One end of a steel connector box behind a robot is still open, and this part closes it for good. The box is a folded channel of 4 mm mild steel, 200 wide and 86 high outside, with outer corner radii of 8. Inward lips 28 wide run along its top. Take the centre of that outline as origin, with x pointing away from the robot.

Two things pass through. A conduit with all the motor cables leaves by a bought flange, 52 square, with a 36 bore and four M4 screws on a 42 square. It turns toward the robot at once, so it belongs on that half; its swivel nut is 61 across. An air union with an M14 × 1 thread, a 19 mm collar and a 17 mm nut inside needs room for a spanner.

The conduit tugs as the robot turns, say 100 N. Coolant drips on the outside. The need is 60 pieces a year.

To close the channel for good and keep coolant out, I weld on a plate of the same S235 sheet. It has the channel's own outline, 200 × 86 mm with 8 mm corners, so the seam runs along a flush edge wherever the two meet. A laser cuts it, it is tumbled, and it is painted with the box.

At 4 mm the plate matches the channel for welding and gives the flange's M4 screws nearly six turns of thread. The flange needs no nuts inside, where the cables fan out. Four screws share the 100 N tug easily.

The 36 mm conduit hole is at x = −52, on the robot's half. The swivel nut then reaches x = −82.5 and stays within the box's outline. The air union's 14.3 mm hole is at x = 55. More than 65 mm lies between its collar and the swivel nut, enough for a spanner. Both holes are at mid-height, clear of the lips.

CAD program (CadQuery, mm):

```python
"""Conduit end."""

import cadquery as cq

TRAY = 4
WIDE, DEEP = 200, 86

plate = (
    cq.Workplane("XY")
    .rect(WIDE, DEEP)
    .extrude(TRAY)
    .edges("|Z")
    .fillet(2 * TRAY)
)

PLATE_FACE = cq.Workplane("XY", origin=(0, 0, TRAY))
CONDUIT_FACE = cq.Workplane("XY", origin=(-52, 0, TRAY))

# conduit
plate = plate.cut(CONDUIT_FACE.circle(36 / 2).extrude(-TRAY))
# conduit flange screws
plate = plate.cut(CONDUIT_FACE.rarray(42, 42, 2, 2).circle(4 / 2).extrude(-TRAY))
# air inlet
plate = plate.cut(PLATE_FACE.center(55, 0).circle(14.3 / 2).extrude(-TRAY))

result = plate
```
